Four loose wires, each 1.1 mm thick, pass through the wrist of a prosthetic hand to a small plug on its circuit board. A tug on them from the forearm side must not reach that plug.

Take the wrist plate's hand-side face as zero. The plate has a hole of 7.5 mm, 2 mm deep. Behind it the wrist sleeve continues with a 6 mm hole on the same axis, from 2 to 5 mm. At 5 mm the floor of the plastic spool on which the wires are wound lies against the sleeve; its notch for them is 3.6 mm wide. On the hand side, the frame's edge reaches 2.25 mm into the larger hole, and the wires leave through the rest.

The plug is already crimped on when the wires are threaded through, and it is wider than the bundle. The piece has to go on after that. The edges of both holes are metal and must not chafe the wires. We build 300 hands a year, with one of these in each.

The two holes already make a step, so I let the step take the pull. A flange of 7.2 mm, 1.85 mm thick, sits in the larger hole. A neck of 5.7 mm runs on to 4.7 mm. Pulled toward the forearm, the flange should bear on the sleeve; pushed back, it meets the frame's edge.

The neck stops short of the spool for that. The flange has 0.15 mm to go before it reaches the sleeve, but a neck of the full 5 mm would already touch the spool's floor, so the spool would take the pull first, and a neck printed long would hold the spool off its seat. I end the neck at 4.7 mm: with the flange on the sleeve, that leaves 0.15 mm to the spool.

Four wires in a square need 2.66 mm, so the bore is 3 mm, chamfered by 0.3 at both ends where the wires bend. A slit of 1.1 mm, one wire wide, runs the whole length. The wires go in one at a time after the plug is on, and are bonded in the bore so that the pull passes into the flange.

It is printed in PA12. The outside is 0.3 mm smaller than its holes, to allow for the print's spread.

The part in CadQuery (millimetres):

```python
"""Grommet. The wires are laid in through its slit and bonded. Shut in between frame and sleeve, it takes a pull off the board's plug."""

import cadquery as cq

LEAD = 0.3  # lead-in chamfers
WIRE_D = 1.1
NOSE_Z = 2
SLEEVE_FLOOR = 5
LEAD_WAY = 6
GROMMET_WAY = 7.5
PRINT_PLAY = 0.3
LEAD_D = 3  # the room that four wires take
NECK_END = SLEEVE_FLOOR - PRINT_PLAY  # short of the spool, so that a pull seats the flange on the sleeve first

slit = cq.Workplane("XY").box(GROMMET_WAY, WIRE_D, SLEEVE_FLOOR, centered=(False, True, False))
grommet = (
    cq.Workplane("XY")
    .circle((GROMMET_WAY - PRINT_PLAY) / 2)
    .extrude(NOSE_Z - PRINT_PLAY / 2)
    .union(cq.Workplane("XY").circle((LEAD_WAY - PRINT_PLAY) / 2).extrude(NECK_END))
    .faces(">Z")
    .workplane()
    .hole(LEAD_D)
    .edges(cq.selectors.RadiusNthSelector(0))
    .chamfer(LEAD)
    .cut(slit)
)

result = grommet
```
